- Protects a motor's three leads where they run along the top of a quadcopter's arm.
- The leads are 2.2 mm across and lie flat, side by side, at 2.25 pitch. They are in place before the cover goes on.
- The arm's top is flat carbon laminate, 11.5 wide, with a 0.4 chamfer along each edge.
- Measured from the aircraft's centre, the free stretch runs from 63, where a clamping plate ends, to 136, where a sleeve on the leads begins.
- Propeller wash, grit and knocks from handling. No structural load.
- Each aircraft has four arms: 2,000 covers a year.

One constant section does the whole job, so the cover is a length sawn from polycarbonate profile, a plastic that takes knocks without cracking.

The three leads measure 2 x 2.25 + 2.2 = 6.7 across. The channel inside is 7 wide and 2.4 high, which holds them flat without pinching. With 1 mm walls the outside comes to 9 x 3.4, and both feet stand on the flat of the arm, clear of its chamfers.

The outer corners are rounded 1.6 and the inner ones 0.6, so the wall stays 1 mm round the bend and there is no sharp edge to catch.

At 50 long it leaves 23 of the free stretch: 1.5 before the sleeve, and 21.5 at the inner end, where the leads can bend off the arm. The two feet give 2 x 50 x 1 = 100 mm² for adhesive, enough for a part that carries only wash and handling.

The part in OpenSCAD (millimetres):

```openscad
// Wire cover. x runs out along the arm from the cover's inner end, 84.5 from the aircraft's centre; z = 0 is the arm's top.

$fn = 96;

COVER_L = 50;
COVER_W = 9;
COVER_H = 3.4;
COVER_WALL = 1;
OUTER_R = 1.6;
INNER_R = 0.6;

eps = 0.01;

// A rectangle standing on y = 0, with its two top corners rounded.
module outline(width, height, radius) {
    hull() {
        translate([-width / 2, 0])
            square([width, height - radius]);
        for (side = [-1, 1])
            translate([side * (width / 2 - radius), height - radius])
                circle(r = radius);
    }
}

module cover_section() {
    inner = COVER_W - 2 * COVER_WALL;
    roof = COVER_H - COVER_WALL;
    difference() {
        outline(COVER_W, COVER_H, OUTER_R);
        translate([0, -eps])
            outline(inner, roof + eps, INNER_R);
    }
}

module cover() {
    rotate([90, 0, 90])
        linear_extrude(height = COVER_L)
            cover_section();
}

cover();
```
